Job: press down on a bag while a robot carries it, so that it can't slide or lift. The bag measures 650 × 400 mm and holds feed, sugar or cement. The part touches it directly and is washed down.

Two air-driven slides move the part 125 mm up and down. Measure from the middle between them, at the level of their lower faces. They sit 170 mm to either side along the bag's length. Each has a flat face, 44 mm along the bag and 110 across, with four M8 threads at ±15 and ±22 mm from its own centre. Each pushes with 480 N.

Fitters must reach upward past the part, at its middle, to a plug and to six screws on a 160 mm circle with 24 mm washers. The gripper's arms leave at least 420 mm across the bag. 400 a year.

A plate has to spread 960 N over a soft bag, with a large hole in the middle for the fitter's key. The washers reach out to a 184 mm circle, so the window is 200 mm.

The plate is 520 × 300 mm, in 3 mm stainless 304 because it is washed down and touches bags of food. Beside the window only two 50 mm strips remain. If a hump in the bag bears at the middle, they see 480 × 0.17 = 82 N m. Flat strips have a modulus of 150 mm³, and about 540 MPa would fold them. So both long edges are bent up until they stand 25 mm above the plate's upper face, which brings the stress to about 65 MPa.

The bends also turn the long edges away from the bag. The blank is laser cut, folded to a 3 mm inside radius, and polished on faces and edges. Eight 9 mm holes match the slides.

The model, in build123d:

```python
"""Top pad. Its upper face lies on z = 0."""

from build123d import *

def grid(xs, ys):
    return [(x, y) for x in xs for y in ys]


def pair(half, about=0):
    return (about - half, about + half)


CENTRE = [(0, 0)]
CLEAR = {4: 4.5, 5: 5.5, 6: 6.6, 8: 9, 10: 11, 12: 13.5, 16: 17.5, 20: 22, 24: 26}
PAD, PAD_T, PAD_LIP, PAD_R, PAD_WINDOW = (520, 300), 3, 25, 3, 200
PRESS_X = 170
PRESS_SCREWS = grid(pair(15), pair(22))


def disc(r, at=(0, 0)):
    return Face(Wire.make_circle(r, Plane(origin=at)))


def prism(sketch, z0, z1, plane=Plane.XY, edge=0):
    body = Solid.extrude(sketch, (0, 0, z1 - z0))
    ends = body.faces().sort_by(Axis.Z)
    return plane.offset(z0) * (body.fillet(edge, ends[0].edges() + ends[-1].edges()) if edge else body)


def cut_holes(points, d, z0, z1, plane=Plane.XY):
    add([prism(disc(d / 2, point), z0, z1, plane) for point in points], mode=Mode.SUBTRACT)


def around(at, points):
    return [(at[0] + x, at[1] + y) for x, y in points]


def both_halves(points):
    """The gripper's halves are alike, half a turn apart."""
    return [*points, *((-x, -y) for x, y in points)]


def bent_strip(t, r, *corners):
    """The section of a bent sheet about its middle line."""
    with BuildSketch() as section:
        with BuildLine():
            FilletPolyline(*corners, radius=r + t / 2)
        trace(line_width=t)
    return section.sketch


with BuildPart() as plate:
    side, level = (PAD[1] - PAD_T) / 2, -PAD_T / 2
    extrude(Plane.YZ * bent_strip(PAD_T, PAD_R, (-side, PAD_LIP), (-side, level), (side, level), (side, PAD_LIP)), PAD[0] / 2, both=True)
    cut_holes(CENTRE, PAD_WINDOW, -PAD_T, 0)
    cut_holes(both_halves(around((PRESS_X, 0), PRESS_SCREWS)), CLEAR[8], -PAD_T, 0)

result = plate.part
```
